- Covers the lower half of a drone's left arm root (left as seen from the front) and carries an upright aerial.
- Datum: the arm's fold axis, u outward, z up, mm.
- Body shell ends at u = −43.2. Its outline there is 63 wide at z = 30 and 58 wide at its bottom, z = −20.
- An upper cover meets this part at z = 30.
- Fixing: M3 threads, 8 deep, at u = −29, 9.5 either side, above a 2 mm plate whose underside is at z = −8.
- The arm's block is 38 wide from u = −15 to 8 and reaches down to z = −13. The fold's pin runs across it at the datum; its heads, up to 11 across, stand out 2.2 mm a side. The arm, 33 wide, swings from 8° up to 75° down.
- Aerial: 7 mm shank, axis at u = −20, 37 aft of the arm's middle; its collar rests at z = 20, and its lead leaves sideways at z = 12.
- Sun, rain, knocks. 50 a year.

Fifty a year and a shape that tapers in every direction speak for printing, and ASA stands the sun. The shell has 2 mm walls and carries on the body's outline, narrowing to about 50 mm at its end, 12 mm beyond the fold axis. It stops 0.2 mm short of the split, so that the upper cover never rides on it.

From u = −15.5 outward the end and the floor are open over 39 mm. That clears the block by 0.5 mm a side and lets the arm swing down. The pin's heads reach wider than this opening, but they lie between the side walls, with about 0.9 mm free a side. Two bosses reach up to the plate. Their screw heads sit 3.5 mm below it, so an M3 × 12 screw passes the plate and gets 6.5 mm of thread.

The aerial stands in a lug on the rear wall, 16 mm high with a 7.2 mm bore, long enough to hold it upright while the glue sets. A 4 mm hole at z = 12 takes its lead straight inside. The aerial comes in from above, and in a closed bore its 1.4 mm lead would have to pass the 6 mm over the hole with only 0.1 mm free round the shank. So a slot 3 mm wide runs from the hole up through the lug's top. It reaches 4.4 mm beyond the bore and stops short of the shell's wall. The lead is threaded through the hole first, and slides down the slot as the aerial goes in. Once the aerial is in, sealant must fill the slot, or rain would run down it and through the hole into the body.

The part in CadQuery (millimetres):

```python
"""Left fairing, in its place on the drone: z counts from the ground, and the nose points to -y.

The arm's fold axis lies at x = -150, z = 420, and outward is -x.
"""

import cadquery as cq

CLEAR = {2: 2.4, 2.5: 2.9, 3: 3.4}  # ISO 273 clearance holes
PIVOT_R = 150
PIVOT_Z = 420
BLOCK_LOW = -6
BLOCK_W = 38
CHIN = (-15, -13)
BLOCK_SCREW_T = 9.5
FAIRING_SCREWS = [(-29, t) for t in (-BLOCK_SCREW_T, BLOCK_SCREW_T)]
PLATE_T = 2
FLOOR_Z = PIVOT_Z + BLOCK_LOW
DECK_Z = FLOOR_Z - PLATE_T
WALL = 2
SEAM_Z = 450
SEAM_GAP = 0.4
HULL_SPLIT = 107
ROOT_IN = (100, 32.5, 30, 399)  # radius; half width at the seam; at the bottom; bottom
ROOT_OUT = (164, 24.5, 22.5, 411.5)
ROOT_END = (162, 159)  # radius of the end face at the seam and the bottom
ROOT_MOUTH = BLOCK_W + 1
AERIAL_AT = (130, 37)
AERIAL_D = 7
AERIAL_LUG = (424, 440)
AERIAL_SLOT = (3, 8)  # width, and reach from the aerial's axis, short of the shell's wall


def root_body(wall, start=44):
    """The arm root's fairing below the seam, along +x; with wall, the room in it."""
    seam = SEAM_Z - SEAM_GAP / 2 + (1 if wall else 0)
    sections = []
    for r in (start + wall, ROOT_OUT[0]):
        share = (r - ROOT_IN[0]) / (ROOT_OUT[0] - ROOT_IN[0])
        _, w_seam, w_low, low = (a + (b - a) * share for a, b in zip(ROOT_IN, ROOT_OUT))
        z, w = low + wall, w_low - wall
        section = cq.Wire.makePolygon(
            [
                cq.Vector(r, wall - w_seam, seam),
                cq.Vector(r, w_seam - wall, seam),
                cq.Vector(r, w, z),
                cq.Vector(r, -w, z),
            ],
            close=True,
        )
        corners = cq.Workplane(obj=section).vertices("<Z").vals()
        sections.append(section.fillet2D(4 - 0.75 * wall, corners))
    body = cq.Workplane(obj=cq.Solid.makeLoft(sections, True))

    # from the hull's side to the slanted end face
    slope = (ROOT_END[1] - ROOT_END[0]) / (ROOT_OUT[3] - SEAM_Z)
    bottom, top = SEAM_Z - 60, SEAM_Z + 10
    reach = (
        cq.Workplane("XZ")
        .polyline(
            [
                (HULL_SPLIT - wall, bottom),
                (ROOT_END[0] - wall + slope * (bottom - SEAM_Z), bottom),
                (ROOT_END[0] - wall + slope * (top - SEAM_Z), top),
                (HULL_SPLIT - wall, top),
            ]
        )
        .close()
        .extrude(50, both=True)
    )
    return body.intersect(reach)


def root_mouth():
    """The opening through which the arm swings."""
    return (
        cq.Workplane("XY")
        .box(40, ROOT_MOUTH, 100, centered=(False, True, True))
        .translate((PIVOT_R + CHIN[0] - 0.5, 0, PIVOT_Z))
    )


def side_root():
    screws = [(PIVOT_R + u, t) for u, t in FAIRING_SCREWS]
    deck = cq.Workplane("XY", origin=(0, 0, DECK_Z)).pushPoints(screws)
    heads = cq.Workplane("XY", origin=(0, 0, DECK_Z - 3.5)).pushPoints(screws)
    return (
        root_body(0)
        .cut(root_body(WALL))
        .cut(root_mouth())
        .union(deck.circle(5).extrude(-7.5))
        .cut(deck.circle(CLEAR[3] / 2).extrude(-20))
        .cut(heads.circle(3.2).extrude(-20))
    )


def make_right_fairing():
    r = AERIAL_D / 2 + WALL
    middle = (*AERIAL_AT, sum(AERIAL_LUG) / 2)
    lug = (
        cq.Workplane("XY", origin=(*AERIAL_AT, AERIAL_LUG[0]))
        .moveTo(r, 0)
        .threePointArc((0, r), (-r, 0))
        .lineTo(-r, -11.5)
        .lineTo(r, -11.5)
        .close()
        .moveTo(0, 0)
        .circle(AERIAL_D / 2 + 0.1)
        .extrude(AERIAL_LUG[1] - AERIAL_LUG[0])
    )
    lead = cq.Workplane("XZ", origin=middle).circle(2).extrude(15)  # for the aerial's lead
    # lets the lead down to its hole; sealed once the aerial is in
    slot = (
        cq.Workplane("XY")
        .box(*AERIAL_SLOT, 10, centered=(True, False, False))
        .translate((middle[0], middle[1] - AERIAL_SLOT[1], middle[2]))
    )
    return side_root().union(lug).cut(lead).cut(slot)


result = make_right_fairing().mirror("YZ")
```
